Four equal flat springs carry and guide a feeder's deck, two at each end of its drive, side by side with a gap between them. About 1 kg moves, and it should swing at about 105 Hz, so the four together need some 430 N/mm; allow a fifth of the calculated stiffness to be lost in the clamps. Measured along the spring from the lower screw row, the upper row lies at 40.3 mm. Each row has two M4 screws, 22 mm apart, and is clamped over 12.7 mm. The deck moves up to 0.22 mm either way for 16 hours a day, and stops catch it at 1.06 mm. The frame is 52 mm wide inside. With 1,000 feeders a year, 4,000 springs are needed, for a dry room.

Between the clamps 27.6 mm of spring is free, and both ends stay parallel, so each leaf gives E·b·t³/L³. In hard 301 stainless, 0.76 thick and 34 wide, that is 137 N/mm. Four make 550, or about 440 after the loss in the clamps.

Stress follows 3·E·t·δ/L². It is about 125 MPa in use and about 610 against the stop. Hard-rolled 301 bears both; the first is what counts over millions of swings a day.

The leaf is laser-cut from strip that is already hard, so it needs no heat treatment and must have no bends. It is 53 mm long, which fills both clamps to their outer edges. The four 4.5 mm holes lie under the clamps, away from the bending length. The corners have a 1.5 mm radius. Tumbling takes the burr off the edges, where a crack would start.

The model, in FreeCAD:

```python
"""Leaf spring. The origin lies midway between the two screw rows, on one face; y runs along the spring."""

import FreeCAD as App
import Part
from FreeCAD import Vector
from math import cos, radians

M4_CLEAR = 4.5
TABLE = 62
HOUSING_FLOOR = 8
DECK_T = 6.35
DECK_TOP = TABLE + 72
DECK_Z = DECK_TOP - DECK_T
LEAN = 20
BASE_H = 17.462
BLOCK_H = 14.287
BASE_Z, BLOCK_Z = TABLE + HOUSING_FLOOR, DECK_Z - BLOCK_H
OPENING = BLOCK_Z - BASE_Z - BASE_H
LEAF_T = 0.76
LEAF_W = 34
CLAMP_W = 12.7
SEAT_PITCH = 22
LEAF_SPAN = OPENING / cos(radians(LEAN)) + CLAMP_W
length = LEAF_W
width = LEAF_SPAN + CLAMP_W
thickness = LEAF_T
hole = M4_CLEAR
pitch = SEAT_PITCH
span = LEAF_SPAN

plate = Part.makeBox(length, width, thickness, Vector(-length / 2, -width / 2, 0))
corners = [e for e in plate.Edges if abs(e.Length - thickness) < 1e-6]
plate = plate.makeFillet(1.5, corners)

holes = [
    Part.makeCylinder(hole / 2, thickness + 2, Vector(x, y, -1))
    for x in (-pitch / 2, pitch / 2)
    for y in (-span / 2, span / 2)
]
plate = plate.cut(holes)

result = plate
Part.show(result)
```
